Design the cover for the clean-water tank of a floor robot. The tank's mouth is 289 × 120 mm with 28 mm corner radii, and its rim is the datum. A foam gasket 4 mm thick and 4.5 mm wide lies on the rim, all round the mouth. The machine's lid shuts 26 mm above the datum and is what keeps the cover from jumping out. Full water stands 24 mm below the datum and slops as the robot drives. Air must get in as a pump draws 1 litre a minute. Staff lift the cover with one hand and like to see the water without doing so. The dirty-water tank has the same mouth but needs an airtight cover; each kind is wanted 1,500 times a year.

Seeing the water asks for a clear plastic, and polycarbonate also survives being dropped. One injection mould makes the covers for both tanks; only this one is then drilled, in a jig.

The plate is 2.5 mm thick and reaches 9 mm past the mouth all round, so it covers the gasket fully. A thin skirt, 0.4 mm clear of the mouth, reaches 7 mm below the rim. It centres the cover and keeps slopping water off the gasket.

A hollow ridge, 120 mm long, 26 wide and 18 high, is the grip. Its top stands 24.5 mm above the rim, 1.5 under the shut lid, so the lid holds the cover down without pressing on it.

The 5 mm vent is in the ridge's top, the highest point, where splashes are least likely to reach it and run back. At 1 litre a minute the air passes at 0.85 m/s, so there is hardly any suction in the tank.

The model, in build123d:

```python
"""Vented cover. The solution tank breathes through it. Heights count from the floor: the tank's rim, the datum, is at z = 622."""

import math
from build123d import *

DRAFT = math.tan(math.radians(0.6))
TANK_NECK = 622
TANK_MOUTH = ((-198, 91), 120)
MOUTH_R = 28


def drill(places, d, depth, back=0):
    """Holes that go from each place against its z axis."""
    add([Solid.make_cylinder(d / 2, depth + back, Plane(at).offset(-depth)) for at in places], mode=Mode.SUBTRACT)


def ruled(*faces):
    return Solid.make_loft([face.outer_wire() for face in faces], ruled=True)


def rounded(x, y, z, r):
    """A level rectangle with round corners, as a face."""
    with BuildSketch(Plane.XY.offset(z)) as face:
        with Locations((sum(x) / 2, sum(y) / 2)):
            RectangleRounded(abs(x[1] - x[0]), abs(y[1] - y[0]), r)
    return face.sketch.face()


def tapered(x, y, z, r, inset=0, slope=DRAFT):
    """A round-cornered box that narrows from z[0] toward z[1], drawn in by inset."""
    level = lambda h, d: rounded((x[0] + d, x[1] - d), (y[0] + d, y[1] - d), h, max(r - d, 0.5))
    return ruled(level(z[0], inset), level(z[1], inset + abs(z[1] - z[0]) * slope))


def about(middle, size):
    return middle - size / 2, middle + size / 2


def laid(axis, u, v, w):
    """The point (u, v) of a drawing seen along an axis, at w on that axis."""
    return Vector({"x": (w, u, v), "y": (u, w, v), "z": (u, v, w)}[axis])


def prism(axis, corners, span, r=0):
    """A polygon drawn out along an axis; a corner is (u, v) or (u, v, radius)."""
    points, runs = [laid(axis, *corner[:2], min(span)) for corner in corners], []
    for k, (corner, here) in enumerate(zip(corners, points)):
        a, b, radius = (points[k - 1] - here).normalized(), (points[(k + 1) % len(points)] - here).normalized(), (*corner, r)[2]
        half = math.radians(a.get_angle(b)) / 2
        cut = radius / math.tan(half)
        runs.append([here + a * cut, here + (a + b).normalized() * (radius / math.sin(half) - radius), here + b * cut] if cut > 1e-3 else [here])
    edges = []
    for run, after in zip(runs, runs[1:] + runs[:1]):
        edges += [Edge.make_three_point_arc(*run)] if len(run) > 1 else []
        edges += [Edge.make_line(run[-1], after[0])] if (run[-1] - after[0]).length > 1e-4 else []
    return Solid.extrude(Face(Wire(edges)), laid(axis, 0, 0, max(span) - min(span)))


def window(axis, u, v, span, r):
    return prism(axis, [(u[0], v[0]), (u[1], v[0]), (u[1], v[1]), (u[0], v[1])], span, r)


COVER_T = 2.5


def tank_mouth(z, grow=0):
    (x0, x1), wide = TANK_MOUTH
    return window("z", (x0 - grow, x1 + grow), about(0, wide + 2 * grow), z, MOUTH_R + grow)


GASKET_T, GASKET_W = 4, 4.5  # drawn free, as it stays here; on the dirty-water tank the working vacuum of 4 kPa squeezes it by 30%
COVER_RIDGE, VENT_D = ((-110, 10), 26, 18), 5  # the shut lid keeps the covers in by their ridges
COVER_Z = TANK_NECK + GASKET_T
COVER_VENT = Pos(COVER_RIDGE[0][0] + 20, 0, COVER_Z + COVER_T + COVER_RIDGE[2])


def cover_ridge(grow=0):
    """A hollow ridge to lift the cover by."""
    x, wide, high = COVER_RIDGE
    return tapered(x, about(0, wide), (COVER_Z + (1 if grow >= 0 else -1), COVER_Z + COVER_T + high + grow), 8, -grow, 0.1)


def make_tank_cover():
    (x0, x1), wide = TANK_MOUTH
    with BuildPart() as cover:
        add(tank_mouth((COVER_Z, COVER_Z + COVER_T), GASKET_W + 4.5))
        add(tapered((x0, x1), about(0, wide), (COVER_Z, COVER_Z - 11), MOUTH_R, 0.4))
        add(tapered((x0, x1), about(0, wide), (COVER_Z, COVER_Z - 12), MOUTH_R, 2.4, -DRAFT), mode=Mode.SUBTRACT)
        add(cover_ridge())
        add(cover_ridge(-COVER_T), mode=Mode.SUBTRACT)
    return cover.part


with BuildPart() as cover:
    add(make_tank_cover())
    drill([COVER_VENT], VENT_D, COVER_T + 1)

result = cover.part
```
